A hip-worn box holds a pump, a battery and a control board that together turn up to 15 W into heat. This is its long wall, on the side away from the wearer. Datum: the lower front corner, x to the rear, z up.

- The box is 200 mm long. Its end walls are 3 mm thick, with tabs 18 mm high centred at z = 25, 65 and 105.
- Floor: 3 mm thick, with tabs 18 mm wide at x = 35, 100 and 165.
- The lid lies at z = 127.
- The control board lies level at z = 63 to 65, from x = 43 to 167, with its parts on top.
- Warm air must get out without a fan.
- One per box, ten boxes a year.

Warm air gathers above the board, so that is where it should leave. A row of 24 upright slots, each 3 × 24 mm, spans z = 84 to 108 and x = 29.5 to 170.5, the whole length of the board. Each slot opens 70 mm², so together they give about 1,680 mm². Bars of 3 mm stay between them.

The wall is 3 mm cast acrylic, 200 × 127 mm, cut by laser; the vents are only more cutting length. It covers the edges of both end walls, and their tabs come through three slots at each end, 18.5 mm high and 3 mm deep. Three notches of the same size in the lower edge take the floor's tabs. The 0.5 mm of play leaves room for cement, and the tabs hold the box in shape until it sets.

The model, in build123d:

```python
"""Box outer side, drawn lying flat from its lower front corner: x to the rear, y up the wall (the brief's z), z from the outer face inward."""

from build123d import *

BOX_LENGTH = 200
BOX_HEIGHT = 130
SHEET = 3
WALL_HEIGHT, FINGER, FINGER_PLAY = BOX_HEIGHT - SHEET, 18, 0.5
LONG_FINGERS = (35, 100, 165)
UPRIGHT_FINGERS = (25, 65, 105)
VENTS, VENT_PITCH, VENT_SIZE, VENT_Z = 24, 6, (3, 24), 96


def side_outline():
    with BuildSketch() as outline:
        Rectangle(BOX_LENGTH, WALL_HEIGHT, align=(Align.MIN, Align.MIN))
        with Locations(*[(x, 0) for x in LONG_FINGERS]):
            Rectangle(FINGER + FINGER_PLAY, 2 * SHEET, mode=Mode.SUBTRACT)
        with Locations(*[(x, z) for x in (0, BOX_LENGTH) for z in UPRIGHT_FINGERS]):
            Rectangle(2 * SHEET, FINGER + FINGER_PLAY, mode=Mode.SUBTRACT)
        with Locations((BOX_LENGTH / 2, VENT_Z)), GridLocations(VENT_PITCH, 0, VENTS, 1):
            SlotOverall(*VENT_SIZE[::-1], rotation=90, mode=Mode.SUBTRACT)
    return outline.sketch


outline = side_outline()
thickness = SHEET

with BuildPart() as piece:
    extrude(outline, amount=thickness, dir=(0, 0, 1))

result = piece.part
```
